This plate is the spine of a quadcopter: four arms are clamped to its underside and the electronics stand on top. Datum: middle of the four arm screws, x right, y forward, mm.

- Arm screws, M4, from below: (±17.3, ±28). Spacer screws, M3, from below: (0, ±10). Both need threads here.
- Posts, M3: (±15.5, 73), (±9.7, ±34.7), (±9.3, -89.5).
- Circuit boards: M3 on a 30.5 square, centred on the datum.
- Transmitter: M2 on a 20 square about (0, -66).
- Tail bracket: M3 at (0, -89.5).
- Camera side plates: upright tabs, 2 across x by 3.8 along y, at (±10.5, 46) and (±10.5, 71.5), entering from above.

Each arm leaves at 37° to x and brings 54 N of lift and about 12 N m of bending. A heat spreader, 53 x 44, puts 29 W into the top face. Outdoors, -20 to 45 °C. 300 a year.

The plate must take bending from four arms and also carry heat away, so it is metal. Phenolic sheet would insulate the spreader. I use 3 mm 7075-T6, routed and black anodised.

- The outline is 180.5 mm long. It widens to about 55 mm in four lobes over the arm roots and is 42 mm wide between them.
- Threads come from clinch nuts, because 3 mm of sheet gives an M4 thread only four turns. They must be the hardened kind, for sheet to 90 HRB: 7075-T6 is about 87 HRB, too hard for ordinary ones. Their holes are 5.4 mm for M4 and 4.2 mm for M3, and are masked during anodising. The M4 holes' centres stand 6.9 mm from the edge, as the nut requires.
- All other M3 screws pass through 3.2 mm holes, the M2 screws through 2.2 mm.
- The tab slots are 2.5 x 4.9 mm with 0.8 mm corners for a small cutter. These corners stop the square-edged tab after 0.2 mm each side of its thickness. Their upper rims have a 0.3 mm chamfer to lead the tabs in.

The part in FreeCAD (millimetres):

```python
"""Main plate."""

import math

import FreeCAD as App
import Part
from FreeCAD import Vector

CORNERS = [(-1, 1), (1, 1), (1, -1), (-1, -1)]  # front left, front right, rear right, rear left
PLATE_T = 3
HOLE_M2 = 2.2
HOLE_M3 = 3.2
PRESS_M3, PRESS_M4 = 4.2, 5.4  # holes for the press nuts
FRONT_POST, MID_POST, REAR_POST = (15.5, 73), (9.7, 34.7), (9.3, -89.5)
ARM_SCREW = (17.3, 28)  # its press nut stands the required 6.9 from the plate's edge
STACK = 30.5  # standard 30.5 x 30.5 M3 stack pattern
KEY_SCREW = 10
VTX_Y, VTX_HOLES = -66, 20  # standard 20 x 20 M2 pattern
TAIL_SCREW_Y = -89.5
TAB_YS = (71.5, 46)
TAB_SLOT, TAB_SLOT_R = (2.5, 4.9), 0.8  # a tab has 0.2 of play to each side: room for 2.1 sheet on a 19.2 camera
CLAMP_LOBE = [(17, 43.5, 2), (28.5, 28.5, 2), (21, 22, 3)]  # covers an arm's root
MAIN_NOSE = [(0, 86, 0), (13.5, 86, 5), (19.8, 72.5, 4), (15, 65, 4), (15, 45.5, 3)]
MAIN_TAIL = [(18.2, -42, 0), (18.2, -78, 4), (13.5, -86, 4), (12.6, -94.5, 3), (0, -94.5, 0)]
VTX_WINDOW = (12, 14)
CHAMFER = 0.3
CAMERA_W = 19
CHEEK_T = 2
CHEEK_X = (CAMERA_W + CHEEK_T) / 2


def pair(x, y):
    return [(-x, y), (x, y)]


def four(x, y):
    return [(sx * x, sy * y) for sx, sy in CORNERS]


def flip_y(corners):
    return [(x, -y, r) for x, y, r in reversed(corners)]


def both_sides(corners):
    return corners + [(-x, y, r) for x, y, r in reversed(corners) if x]


def profile(corners):
    """A face through corners (x, y, radius)."""
    points = [Vector(x, y, 0) for x, y, r in corners]
    arcs = []
    for i, (x, y, r) in enumerate(corners):
        p = points[i]
        to_last = (points[i - 1] - p).normalize()
        to_next = (points[(i + 1) % len(points)] - p).normalize()
        half = to_last.getAngle(to_next) / 2
        inward = (to_last + to_next).normalize()
        reach = r / math.tan(half)
        arcs.append((p + to_last * reach, p + inward * (r / math.sin(half) - r), p + to_next * reach))
    edges = []
    for i, (start, middle, end) in enumerate(arcs):
        edges.append(Part.LineSegment(arcs[i - 1][2], start).toShape())
        edges.append(Part.Arc(start, middle, end).toShape())
    return Part.Face(Part.Wire(edges))


def holes(places, diameter):
    return [Part.makeCylinder(diameter / 2, PLATE_T, Vector(x, y, 0)) for x, y in places]


def rounded_slot(at, size, r):
    corners = [(at[0] + x, at[1] + y, r) for x, y in four(size[0] / 2, size[1] / 2)]
    return profile(corners).extrude(Vector(0, 0, PLATE_T))


POSTS = pair(*FRONT_POST) + four(*MID_POST) + pair(*REAR_POST)
STACK_HOLES = four(STACK / 2, STACK / 2)
KEY_HOLES = [(0, KEY_SCREW), (0, -KEY_SCREW)]
VTX_SCREWS = [(x, VTX_Y + y) for x, y in four(VTX_HOLES / 2, VTX_HOLES / 2)]
TAB_SLOTS = [p for y in TAB_YS for p in pair(CHEEK_X, y)]


def tab_mouths(shape):
    """The rims of the four tab slots in a plate's top face."""
    rims = []
    for edge in shape.Edges:
        c = edge.CenterOfMass
        if abs(c.z - PLATE_T) < 0.01 and any(
            abs(c.x - x) < TAB_SLOT[0] / 2 + 0.01 and abs(c.y - y) < TAB_SLOT[1] / 2 + 0.01 for x, y in TAB_SLOTS
        ):
            rims.append(edge)
    return rims


rear_lobe = flip_y(CLAMP_LOBE)[:2]
outline = both_sides([*MAIN_NOSE[1:], *CLAMP_LOBE[1:], *rear_lobe, (*MAIN_TAIL[0][:2], 3), *MAIN_TAIL[1:-1]])
plate = profile(outline).extrude(Vector(0, 0, PLATE_T))

cutters = holes(POSTS + STACK_HOLES + [(0, TAIL_SCREW_Y)], HOLE_M3)
cutters += holes(four(*ARM_SCREW), PRESS_M4)
cutters += holes(KEY_HOLES, PRESS_M3)
cutters += holes(VTX_SCREWS, HOLE_M2)
cutters += [rounded_slot(at, TAB_SLOT, TAB_SLOT_R) for at in TAB_SLOTS]
cutters.append(rounded_slot((0, VTX_Y), VTX_WINDOW, 3))
plate = plate.cut(cutters)
plate = plate.makeChamfer(CHAMFER, tab_mouths(plate))

result = plate
Part.show(result)
```
